- Carries one slot sensor on the flank of a rail, where it can be slid to its place.
- Needed: 1800 a year, for indoor machines.
- Datum: the sensor's beam at z = 0 along the rail; y = 0 is 1 mm in front of the flank's front edge, and the flank's back edge is at y = 33.
- Rail: T-slot for M5 nuts at y = 22, nuts 10.4 mm long. Sensor leads lie in a second slot at y = 9.
- Sensor: 13.4 mm wide, centred on y = 9, with two 3.2 mm holes at y = 5 and 13, z = -6.5, in a 2.5 mm tab.
- Its slot is 6.5 mm deep, with the bottom 5.5 mm above its base. A moving flag's tip passes 11 mm out from the flank, and must go well into the slot without touching.
- Load: only the sensor and the pull of its lead.

The flag decides the thickness. With a 4 mm plate the slot's bottom is 9.5 mm from the flank, so the flag's tip clears it by 1.5 mm and reaches 5 mm into the slot. A flat plate does it, and no bend is needed.

I cut it by laser from S235 and tap two M3 holes for the sensor. An M3 × 6 screw goes through the 2.5 mm tab and 3.5 mm into the plate, which is good hold in steel, and ends 0.5 mm short of the rail.

Two M5 screws into slot nuts keep it from twisting. They are 14 mm apart, so the nuts don't touch, and at y = 22 their heads clear the sensor. The plate is 29.5 × 28 mm, within the flank, and covers the lead slot behind it. Zinc plating is enough indoors.

The part in CadQuery (millimetres):

```python
"""Sensor bracket. X runs to the rail's back, Y up from the sensor's beam."""

import cadquery as cq

SIDES = (1, -1)
CLEARANCE = {3: 3.4, 4: 4.5, 5: 5.5, 6: 6.6, 8: 9}
NUT_SLOT_Y = 22
LEAD_SLOT_Y = 9
SENSOR_HOLES = [(LEAD_SLOT_Y + s * 4, -6.5) for s in SIDES]
BRACKET_T, BRACKET_Y, BRACKET_Z, BRACKET_SCREW_ZS = 4, (1.5, 31), (-24, 4), (-17, -3)


def span(x0, x1, y0, y1, height, radius):
    return (
        cq.Workplane("XY")
        .moveTo((x0 + x1) / 2, (y0 + y1) / 2)
        .rect(x1 - x0, y1 - y0)
        .extrude(height)
        .edges("|Z")
        .fillet(radius)
    )


bracket = (
    span(*BRACKET_Y, *BRACKET_Z, BRACKET_T, 2)
    .faces(">Z")
    .workplane(origin=(0, 0, BRACKET_T))
    .pushPoints(SENSOR_HOLES)
    .hole(3)
    .faces(">Z")
    .workplane(origin=(0, 0, BRACKET_T))
    .pushPoints([(NUT_SLOT_Y, z) for z in BRACKET_SCREW_ZS])
    .hole(CLEARANCE[5])
)

result = bracket
```
